Two laser beams must leave a metal block along one line. A dichroic mirror does this: it passes the blue beam and reflects the red one, which arrives at right angles. This part holds the mirror and lets a technician aim it.

- It stands in an upright bore, 12 diameter and 28 deep, open at the top.
- The beams cross on the bore's axis, 18 below the top. Each is at most 3 high.
- Mirror: 10 × 10 × 1.
- Turning the mirror must not shift the point where the red beam meets it.
- The mirror aims the red beam roughly, and only sideways. Three screws that tilt the red laser then set the beam's height and do the fine aiming.
- It is turned from above with a screwdriver, then held by an M3 set screw that enters from the side, 6 below the top.
- Nothing may stand out above the block.
- Indoors, 15 to 30 °C.

For the red beam to keep its meeting point, the mirror's front face has to lie on the axis of rotation. The post is therefore a turned cylinder with a notch milled 1 mm past its centre: the 1 mm glass, glued in, brings its face exactly to the axis.

The cylinder is 11.94 for the 12 bore, loose enough to turn and close enough not to wobble much. It is 28 long, so it stands on the bore's floor and ends flush with the top. The notch is 11 high for the 10 mm glass.

The blue beam comes from behind, so a 4 mm hole runs through the post at 45 degrees to the mirror.

Above the notch the post is solid for 11 mm, and the set screw bears there, clear of the glass. A slot 2 wide and 1.5 deep in the top takes the screwdriver. The material is aluminium 6061, anodised black against stray light.

CAD program (FreeCAD, mm):

```python
"""Mirror post. Origin on the beam. It is turned by its slot to bring the red beam near the blue one, then locked"""

import FreeCAD as App
import Part
from FreeCAD import Vector

BEAM = 28
SLIP = 0.03
COMBINER = (22, 52, 46)
MIRROR_SEAT = 11
POST = 12
POST_LOW = 18

post = Part.makeCylinder(POST / 2 - SLIP, COMBINER[2] - POST_LOW, Vector(0, 0, POST_LOW - BEAM))
bore = Part.makeCylinder(2, 3 * POST, Vector(-POST, POST, 0), Vector(1, -1, 0))
seat = Part.makeBox(POST, POST, MIRROR_SEAT, Vector(-1, -POST / 2, -MIRROR_SEAT / 2))
slot = Part.makeBox(2, POST, 3, Vector(-1, -POST / 2, COMBINER[2] - BEAM - 3 / 2))
post = post.cut(bore).cut(seat).cut(slot)

result = post.removeSplitter()
Part.show(result)
```
